The front shell of a small tilting camera, sealed against greenhouse damp. 60 a year, without moulds. Datum: the tilt axis, at mid-width.

- It tilts inside an outer ball: clear radius 44.8 mm, between two webs 59 mm apart and 5 mm thick.
- One web has a 12.5 mm slot for a bearing journal, through which a 3 mm harness enters.
- The other web is driven by a geared stepper inside the head. Its 10 mm shaft must enter the web by 3 mm. Its screws are 31 mm apart, 6.5 mm behind the shaft.
- Camera board: 38 mm square, holes on 34 mm; the lens reaches 22.5 mm ahead of it. Window: 12 × 1.2 mm.
- Four lamps on a 22 mm square, each with a 6 × 5 mm lens; their board has screws 29 mm apart.
- A heat spreader is screwed on 7.3 mm ahead of the axis, 7 mm aside and 23.5 mm up and down.
- A microphone faces down and forward.
- The back shell joins 12 mm behind the axis, with screws 36 mm above and below.
- The head tilts from 4° to 84° down, and finds zero against the underside of the slotted web, which is 20 mm high.
- Its seals are a 1.5 mm foam gasket in the seam, an 8 mm membrane behind the microphone's hole, rubber plugs with 8.5 × 0.8 mm heads in the holes for a driver, a grommet round the harness, and silicone between the harness's loose wires in that grommet and at the stepper's face and screws.

Tilting inside a ball suggests a ball: 44 mm radius leaves 0.8 mm all round, and flat sides 58 mm apart leave 0.5 mm to each web. The walls are 2 mm.

With this many posts and seats, I sinter the shell from PA12 powder and paint it black. One piece then carries everything, and no mould is needed.

The flat face lies 39 mm ahead of the axis and is 1.6 mm thick. Posts put the camera board at 14.5 mm, so its lens ends 0.4 mm behind the face's inner side. Window and lamp lenses drop in from the front. Their seats are 0.5 mm wider than they are, for paint, sintering tolerance and sealing silicone.

The stepper stands on a pad that reaches 6 mm in from the head's side. Its shaft therefore enters the web by 3.5 mm. On the other side a 12 mm journal has a 7.5 mm bore for the harness. Two holes beside it let a driver reach the stepper's screws.

The part in build123d (millimetres):

```python
"""Head. The black tilting ball with the face; it holds lamps, camera module and tilt stepper. It is sealed, and breathes through the microphone's membrane."""

import math
from build123d import *

CLEAR = {2.2: 2.5, 3: 3.4, 4: 4.5, 6: 6.6, 8: 9}
PILOT = 1.7  # for 2.2 mm tapping screws
BOSS_D = 5
LEAD = 0.5  # lead-in chamfer
PCB_T = 1.6
SHELL = 2  # wall of the sintered pieces
PRINT_PLAY = 0.3
STEPPER_D = 24
STEPPER_OFFSET = 6.5
STEPPER_EARS = 31
STEPPER_BOSS_D = 9
WEB_T = 5
JOURNAL_D = 12
JOURNAL_BORE = 7.5
HEAD_R, HEAD_HALF, FACE_Y, FACE_T = 44, 29, -39, 1.6
HEAD_SEAM, HEAD_SCREW_Z, HEAD_BOSS_L, ACCESS_D = 12, 36, 9, 6.5
HEAD_PAD = 6  # under the tilt stepper; its screws' points end 0.3 inside the head's side, which sweeps past the ball's web
SEAM_RIM, SEAM_BAND, SEAM_LEDGE, SEAM_EYE = 1.3, 3.2, 1.2, 8  # the gasket's seat
PLUG_HEAD_D = 8.5
PLUG_HEAD_T = 0.8
MEMBRANE_D = 8
LUG_R, LUG_D, LUG_L, LUG_ANGLE = 20, 4, 3, 33.5  # the tilt stepper finds zero against a web
WEB_X = HEAD_HALF + 0.5
BEZEL_D, BEZEL_H, BEZEL_RING, GLASS_D, GLASS_T, APERTURE = 18, 0.8, (14.4, 15.6, 0.4), 12, 1.2, 10
LAMP_PITCH, LAMP_D, LAMP_L = 22, 6, 5
LENS_PLAY, LENS_LEAD = 0.5, 0.3  # of glass and lenses in their seats: 0.3 for sintering, 0.06 for paint, and room for the silicone that seals them
LAMP_SOCKET_D, LAMP_LIP_D, LAMP_LIP = 8.5, 5, 0.8  # each lens stops on a lip, just over its lamp
MIC_ANGLE, MIC_D, MIC_DIMPLE = 60, 2, 6
CARD_COVER, CARD_SEAM, CARD_NOTCH, CARD_WELL_D, CARD_WELL_ANGLE, CARD_DEPTH = (35, 16, 4), 0.6, (9, 2.4), 3.5, 17, 0.8  # sintered in one with the head
LAMP_BOARD_Y = -30.5
LAMP_SCREW_X = 14.5
MODULE_HOLES = 34
MODULE_Y = -14.5
MODULE_BACK = 6
HEAT_PAD_T = 1.5
HEAT_PAD_SQUEEZE = 0.3
SPREADER_SCREW = (7, 23.5)
SPREADER_Y = MODULE_Y + MODULE_BACK + HEAT_PAD_T - HEAT_PAD_SQUEEZE
FRONT = Rot(90, 0, 0)
HALF_TURN = Rot(0, 0, 180)
BACK = HALF_TURN * FRONT
ON = (Align.CENTER, Align.CENTER, Align.MIN)
UNDER = (Align.CENTER, Align.CENTER, Align.MAX)
CUT = Mode.SUBTRACT


def polar(r, angle):
    return r * math.cos(math.radians(angle)), r * math.sin(math.radians(angle))


def circles(plane, d, places=((0, 0),)):
    with BuildSketch(plane) as sketch:
        with Locations(*places):
            Circle(d / 2)
    return sketch.sketch


def holes(plane, d, places, depth):
    """Round holes that reach depth to each side of the plane."""
    extrude(circles(plane, d, places), depth, both=True, mode=CUT)


def across(y):
    """The plane at y, with x and z as its coordinates. It faces -Y."""
    return Plane.XZ.offset(-y)


LAMPS = [(x * LAMP_PITCH / 2, z * LAMP_PITCH / 2) for z in (1, -1) for x in (-1, 1)]
LAMP_SCREWS = [(-LAMP_SCREW_X, 0), (LAMP_SCREW_X, 0)]
MODULE_SCREWS = [(x * MODULE_HOLES / 2, z * MODULE_HOLES / 2) for z in (1, -1) for x in (-1, 1)]
HEAD_SCREWS = [(0, HEAD_SCREW_Z), (0, -HEAD_SCREW_Z)]
SPREADER_SCREWS = [(SPREADER_SCREW[0], side * SPREADER_SCREW[1]) for side in (1, -1)]
STEPPER_SCREWS = [(side * STEPPER_EARS / 2, STEPPER_OFFSET) for side in (1, -1)]


def globe(r, back=None):
    """Half the section of a ball about Y, from its front pole to the plane y = back."""
    with BuildSketch() as sketch:
        Circle(r)
        with Locations((0, -r)):
            Rectangle(r, r + (r if back is None else back), align=Align.MIN, mode=Mode.INTERSECT)
    return sketch.sketch


def seam_outline(plane, inset, band=0, eye=0):
    """The head's outline at its seam, drawn in by inset; or a band inside that, with eyes round the two screws."""
    r = math.sqrt(HEAD_R**2 - HEAD_SEAM**2) - inset
    with BuildSketch(plane) as sketch:
        Circle(r)
        Rectangle(2 * (HEAD_HALF - inset), 2 * HEAD_R, mode=Mode.INTERSECT)
        if band:
            with BuildSketch(mode=CUT):
                Circle(r - band)
                Rectangle(2 * (HEAD_HALF - inset - band), 2 * HEAD_R, mode=Mode.INTERSECT)
            with Locations(*HEAD_SCREWS):
                Circle(eye / 2)
                Circle(CLEAR[2.2] / 2, mode=CUT)
    return sketch.sketch


MIC = Plane(origin=(0, *polar(HEAD_R, 180 + MIC_ANGLE)), x_dir=(1, 0, 0), z_dir=(0, *polar(1, MIC_ANGLE)))  # faces inward
EARS = [(y, x) for x, y in STEPPER_SCREWS]

wall = HEAD_HALF - SHELL
with BuildPart() as head:
    revolve(globe(HEAD_R, HEAD_SEAM), Axis.Y)
    Box(2 * HEAD_HALF, -2 * FACE_Y, 3 * HEAD_R, mode=Mode.INTERSECT)
    with BuildPart(mode=CUT):
        revolve(globe(HEAD_R - SHELL, HEAD_SEAM + 1), Axis.Y)
        Box(2 * wall, -2 * (FACE_Y + FACE_T), 3 * HEAD_R, mode=Mode.INTERSECT)
        # posts, bosses and the stepper's pad
        extrude(circles(across(MODULE_Y), BOSS_D, MODULE_SCREWS), HEAD_R, mode=CUT)
        extrude(circles(across(LAMP_BOARD_Y - PCB_T), BOSS_D, LAMP_SCREWS), HEAD_R, mode=CUT)
        extrude(circles(across(SPREADER_Y), BOSS_D, SPREADER_SCREWS), HEAD_R, mode=CUT)
        extrude(circles(across(FACE_Y + LAMP_L + LAMP_LIP), LAMP_SOCKET_D, LAMPS), LAMP_L + LAMP_LIP, mode=CUT)
        extrude(circles(MIC, MEMBRANE_D + 1), SHELL + 1, mode=CUT)
        with BuildSketch(across(HEAD_SEAM + 1)):
            for x, z in HEAD_SCREWS:
                SlotCenterPoint((x, 1.15 * z), (x, z), BOSS_D + 1)
        extrude(amount=HEAD_BOSS_L + 1, mode=CUT)
        with Locations((HEAD_HALF - HEAD_PAD, STEPPER_OFFSET, 0)):
            Box(HEAD_PAD, STEPPER_D + 2, STEPPER_EARS + 8, align=(Align.MIN, Align.CENTER, Align.CENTER), mode=CUT)
    extrude(seam_outline(across(HEAD_SEAM), SEAM_RIM, SEAM_BAND, SEAM_EYE), SEAM_LEDGE)
    extrude(circles(across(FACE_Y), BEZEL_D), BEZEL_H)
    chamfer(head.faces().sort_by(Axis.Y)[0].edges(), LEAD)
    holes(across(FACE_Y), APERTURE, [(0, 0)], 2 * FACE_T)
    holes(across(FACE_Y), LAMP_LIP_D, LAMPS, LAMP_L + LAMP_LIP)
    for y, d, places, depth in ((FACE_Y - BEZEL_H, GLASS_D + LENS_PLAY, [(0, 0)], GLASS_T), (FACE_Y, LAMP_D + LENS_PLAY, LAMPS, LAMP_L)):
        holes(across(y), d, places, depth)
        with Locations(*(Pos(x, y, z) * BACK for x, z in places)):
            Cone(d / 2 + LENS_LEAD, d / 2, LENS_LEAD, align=ON, mode=CUT)
    with BuildSketch(across(FACE_Y - BEZEL_H)):
        Circle(BEZEL_RING[1] / 2)
        Circle(BEZEL_RING[0] / 2, mode=CUT)
    extrude(amount=-BEZEL_RING[2], mode=CUT)
    holes(MIC, MIC_D, [(0, 0)], 2 * SHELL)
    with Locations(MIC):
        Cone(MIC_DIMPLE / 2, MIC_D / 2, 1, align=ON, mode=CUT)
    # a mock card cover: seam, finger notch and two screw wells, all 0.8 deep; nothing opens
    with BuildPart(mode=CUT):
        with BuildSketch(MIC.offset(-1)):
            RectangleRounded(*CARD_COVER)
            offset(amount=-CARD_SEAM, mode=CUT)
            with Locations((0, -CARD_COVER[1] / 2)):
                SlotOverall(*CARD_NOTCH)
        extrude(amount=HEAD_R / 4)
        for side in (1, -1):
            with Locations(Location(MIC) * Pos(0, 0, HEAD_R) * Rot(0, side * CARD_WELL_ANGLE, 0)):
                Cylinder(CARD_WELL_D / 2, HEAD_R + 1, align=UNDER)
        revolve(globe(HEAD_R - CARD_DEPTH), Axis.Y, mode=CUT)
    # journal, homing lug, pilots, and holes for the driver
    extrude(circles(Plane.YZ.offset(-HEAD_HALF), LUG_D, [polar(LUG_R, 180 + LUG_ANGLE)]), -LUG_L)
    extrude(circles(Plane.YZ.offset(-HEAD_HALF), JOURNAL_D), HEAD_HALF - WEB_X - WEB_T)
    holes(Plane.YZ.offset(-HEAD_HALF), JOURNAL_BORE, [(0, 0)], 2 * WEB_T)
    holes(Plane.YZ.offset(-HEAD_HALF), ACCESS_D, EARS, SHELL)
    holes(Plane.YZ.offset(-HEAD_HALF), PLUG_HEAD_D + PRINT_PLAY, EARS, PLUG_HEAD_T)
    holes(Plane.YZ.offset(HEAD_HALF), STEPPER_BOSS_D + 0.3, [(0, 0)], HEAD_PAD)
    extrude(circles(Plane.YZ.offset(HEAD_HALF - HEAD_PAD), PILOT, EARS), HEAD_PAD, mode=CUT)
    extrude(circles(across(MODULE_Y), PILOT, MODULE_SCREWS), 7, mode=CUT)
    extrude(circles(across(SPREADER_Y), PILOT, SPREADER_SCREWS), 7, mode=CUT)
    extrude(circles(across(LAMP_BOARD_Y - PCB_T), PILOT, LAMP_SCREWS), 5.5, mode=CUT)
    extrude(circles(across(HEAD_SEAM), PILOT, HEAD_SCREWS), 7.5, mode=CUT)

result = head.part
```
